As the last gear of a small steering servo and its output shaft in one, this part turns 90° each way, gives 0.177 N·m at stall and may get wet at its outer end. With heights from the hub of the gear beneath it, a 9-tooth pinion (module 0.4, 22.5°, shift 0.2) drives it at 7.2 mm centres between -0.2 and 3.17 mm; the cover offers bores of 5.85 mm from 1.95 to 4.6 and 4.68 mm from 4.6 to 5.6, the upper 1.1 mm of the wide one being for a 4.6 × 0.8 mm O-ring, in a boss 7.9 mm across, and stop ribs from 3.2 up to a roof at 4.35 between radii 4 and 5.8, their near faces 109° each way from the side opposite the pinion. The horn needs a 4.6 mm, 21-tooth spline from 5.6 up and a 1.7 mm thread-forming screw, a sensor shaft of 1.5 mm with a flat 0.4 mm off centre from 0.7 up enters from below to 3.3, walls stand at radius 5.85, and 200,000 are made a year.

The pinion loads the 27 teeth with about 34 N. Over a 3 mm face at module 0.4 that is some 70 MPa, too much for plain acetal. Glass-filled PBT carries it and hardly swells in water, so the bearing and seal fits last. Injection moulding makes wheel, journal and spline in one piece, with all of them in the same mould half so that they run true.

The wheel is 11.36 mm across. A well 1.2 mm deep in its top lets the cover's bearing reach down round the 5.77 mm journal, which saves height. The journal's shoulder closes the O-ring's gland.

At the spline's root, 4.16 mm across with a 1.4 mm screw hole, stall gives 13 MPa in shear. The sensor's socket ends 0.25 mm beyond its shaft, so a push on the horn does not reach the sensor. Two small crests press on the shaft's flat and take up its play. The stop lug fills two tooth gaps that never reach the pinion.

The part in FreeCAD (millimetres):

```python
"""Output gear. Heights are from the servo's base: the hub beneath ends at z = 22.7. The pinion lies toward -y."""

import FreeCAD as App
import Part
from FreeCAD import Vector
from math import acos, atan2, cos, degrees, pi, radians, sin, tan

TURRET = 28.0
ROOF_T = 0.95
ROOF = TURRET - ROOF_T
COLLAR_H = 0.3
LEAD_IN = 0.3
GLAND_D = 5.85
GLAND_H = 1.1
GLAND_TOP = 27.3
PIN_OFFSET = 7.2
MESH_5 = dict(module=0.4, pinion=9, wheel=27, shift=0.2, addenda=(1.0, 0.9), centres=PIN_OFFSET, z=22.75, face=3.0)
PRESSURE_ANGLE = radians(22.5)
BACKLASH = 0.04
TIP_CLEARANCE = 0.22  # modules
RUNNING = 0.05
BORE_BREAK = 0.1
OUTPUT_AXIS = (0, 0)
MIDDLE_AXIS = (0, -PIN_OFFSET)
SPLINE_D, SPLINE_TOP, HORN_HOLE = 4.6, 31.2, 1.4  # the standard 4.6 mm 21-tooth horn spline of small servos, with the pilot for a 1.7 thread-forming horn screw
SPLINE_TEETH, SPLINE_DEPTH, HORN_HOLE_DEPTH = 21, 0.22, 4.2
JOURNAL_PLAY, WELL_R, WELL_DEPTH = 0.08, 4.1, 1.2  # the cover's bearing boss reaches into a well in the wheel
GEAR_TOP = MESH_5["z"] + MESH_5["face"]
SHOULDER_Z = GLAND_TOP - GLAND_H
LUG_R = (WELL_R, 5.65)
LUG_ROOM = 0.15
LUG_ANGLE = 28
STACK_PLAY = 0.25
POT_SHAFT_D = 1.5
POT_SHAFT_TOP = 26.0
POT_FLAT = 0.4
POT_FLAT_Z = 23.4
RIB_T = 1.2
CRUSH = 0.1
LAND_PLAY = 0.08
CREST_LEAD = 0.6
KEY_CREST_Z = 24.6  # the two in the output gear take up the play on the shaft's flat, and push on with about 15 N

ORIGIN = Vector(0, 0, 0)
UP = Vector(0, 0, 1)


def bearing_to(a, b):
    """Direction from axis a to axis b, in degrees."""
    return degrees(atan2(b[1] - a[1], b[0] - a[0]))


def polar(r, angle):
    return Vector(r * cos(angle), r * sin(angle), 0)


def polygon(points):
    return Part.Face(Part.makePolygon(points + points[:1]))


def cylinder(d, z, top):
    return Part.makeCylinder(d / 2, top - z, Vector(0, 0, z))


def toothed(module, teeth, shift, turn, addendum, dedendum):
    """Involute spur outline with round roots; one tooth points along turn."""
    pitch_r = module * teeth / 2
    base_r, tip_r, root_r = pitch_r * cos(PRESSURE_ANGLE), pitch_r + module * (addendum + shift), pitch_r - module * (dedendum - shift)
    start_r = max(base_r, root_r + 0.3 * module)
    thickness = module * (pi / 2 + 2 * shift * tan(PRESSURE_ANGLE)) - BACKLASH / 2

    def half(r):
        roll = acos(min(base_r / r, 1))
        return thickness / (2 * pitch_r) + tan(PRESSURE_ANGLE) - PRESSURE_ANGLE - tan(roll) + roll

    def flank(points):
        curve = Part.BSplineCurve()
        curve.interpolate(points)
        return curve.toShape()

    radii = [start_r + (tip_r - start_r) * t for t in (0, 0.12, 0.35, 0.65, 1)]
    step = 2 * pi / teeth
    edges = []
    for k in range(teeth):
        a = radians(turn) + k * step
        edges.append(flank([polar(r, a - half(r)) for r in radii]))
        edges.append(Part.Arc(polar(tip_r, a - half(tip_r)), polar(tip_r, a), polar(tip_r, a + half(tip_r))).toShape())
        edges.append(flank([polar(r, a + half(r)) for r in reversed(radii)]))
        edges.append(Part.Arc(polar(start_r, a + half(start_r)), polar(root_r, a + step / 2), polar(start_r, a + step - half(start_r))).toShape())
    return Part.Face(Part.Wire(edges))


def wheel_outline(mesh, axis, driver):
    mate, own = mesh["addenda"]
    shift = mesh["centres"] / mesh["module"] - (mesh["pinion"] + mesh["wheel"]) / 2 - mesh["shift"]
    return toothed(mesh["module"], mesh["wheel"], shift, bearing_to(axis, driver) + 180 / mesh["wheel"], own, mate + TIP_CLEARANCE)


def sector(radii, start, sweep, z):
    inner, outer = (Part.makeCircle(r, Vector(0, 0, z), UP, start, start + sweep) for r in radii)
    first = Part.makeLine(inner.Vertexes[0].Point, outer.Vertexes[0].Point)
    last = Part.makeLine(outer.Vertexes[-1].Point, inner.Vertexes[-1].Point)
    return Part.Face(Part.Wire([first, outer, last, inner]))


def rim(part, axis, d, z):
    """The circular edges of diameter d about an axis, at height z."""
    centre = Vector(axis[0], axis[1], z)
    return [e for e in part.Edges if isinstance(e.Curve, Part.Circle) and abs(e.Curve.Radius - d / 2) < 0.02 and (e.Curve.Center - centre).Length < 0.01]


def crest(tip, foot, z, top):
    """A crush rib of V section that points to -x. It stands from z, where it leads in, to top."""
    rib = polygon([Vector(tip, 0, z), Vector(foot, tip - foot, z), Vector(foot, foot - tip, z)]).extrude(Vector(0, 0, top - z))
    lead = polygon([Vector(tip, RIB_T, z), Vector(foot, RIB_T, z), Vector(tip, RIB_T, z + CREST_LEAD)]).extrude(Vector(0, -2 * RIB_T, 0))
    return rib.cut(lead)


def flatted(d, flat, z, top):
    """A shaft's end with one flat, at y = flat."""
    return cylinder(d, z, top).cut(Part.makeBox(d, d, top - z, Vector(-d / 2, flat, z)))


spline_z = TURRET + COLLAR_H
gear = wheel_outline(MESH_5, OUTPUT_AXIS, MIDDLE_AXIS).translated(Vector(0, 0, MESH_5["z"])).extrude(Vector(0, 0, MESH_5["face"]))

# The journal stands in a well; its shoulder closes the seal's gland, and the neck above carries the seal
gear = gear.cut(cylinder(2 * WELL_R, GEAR_TOP - WELL_DEPTH, GEAR_TOP))
journal = cylinder(GLAND_D - JOURNAL_PLAY, GEAR_TOP - WELL_DEPTH, SHOULDER_Z)
journal = journal.makeChamfer(BORE_BREAK, rim(journal, (0, 0), GLAND_D - JOURNAL_PLAY, SHOULDER_Z))
gear = gear.fuse(journal).removeSplitter()
gear = gear.fuse(cylinder(SPLINE_D, SHOULDER_Z, spline_z)).removeSplitter()

spline = cylinder(SPLINE_D, spline_z, SPLINE_TOP)
spline = spline.makeChamfer(LEAD_IN, rim(spline, (0, 0), SPLINE_D, SPLINE_TOP))
notch = polygon([
    Vector(SPLINE_D / 2 + x, y, spline_z)
    for x, y in ((-SPLINE_DEPTH, 0.06), (-SPLINE_DEPTH, -0.06), (SPLINE_DEPTH, -0.38), (SPLINE_DEPTH, 0.38))
]).extrude(Vector(0, 0, SPLINE_TOP - spline_z))
for k in range(SPLINE_TEETH):
    spline = spline.cut(notch.rotated(ORIGIN, UP, k * 360 / SPLINE_TEETH))
gear = gear.fuse(spline).removeSplitter()
gear = gear.cut(cylinder(HORN_HOLE, SPLINE_TOP - HORN_HOLE_DEPTH, SPLINE_TOP))
gear = gear.makeChamfer(BORE_BREAK, rim(gear, (0, 0), HORN_HOLE, SPLINE_TOP))

# The stop lug, on two tooth gaps that never come into mesh
lug = sector(LUG_R, 90 - LUG_ANGLE / 2, LUG_ANGLE, MESH_5["z"]).extrude(Vector(0, 0, ROOF - LUG_ROOM - MESH_5["z"]))
gear = gear.fuse(lug).removeSplitter()

# The potentiometer shaft slips into its socket and doesn't bottom: a push on the horn goes through the hub beneath into the case
key_z, socket_top = POT_FLAT_Z + STACK_PLAY, POT_SHAFT_TOP + STACK_PLAY
gear = gear.cut(cylinder(POT_SHAFT_D + RUNNING, MESH_5["z"], key_z))
gear = gear.cut(flatted(POT_SHAFT_D + RUNNING, POT_FLAT + LAND_PLAY, key_z, socket_top)).removeSplitter()
rib = crest(POT_FLAT - CRUSH, POT_FLAT + LAND_PLAY + CRUSH, KEY_CREST_Z, socket_top + CRUSH).rotated(ORIGIN, UP, 90)
for x in (-POT_SHAFT_D / 4, POT_SHAFT_D / 4):
    gear = gear.fuse(rib.translated(Vector(x, 0, 0))).removeSplitter()
socket_r = (POT_SHAFT_D + LEAD_IN) / 2
gear = gear.cut(Part.makeCone(socket_r, socket_r - LEAD_IN, LEAD_IN, Vector(0, 0, MESH_5["z"])))

result = gear.removeSplitter()
Part.show(result)
```
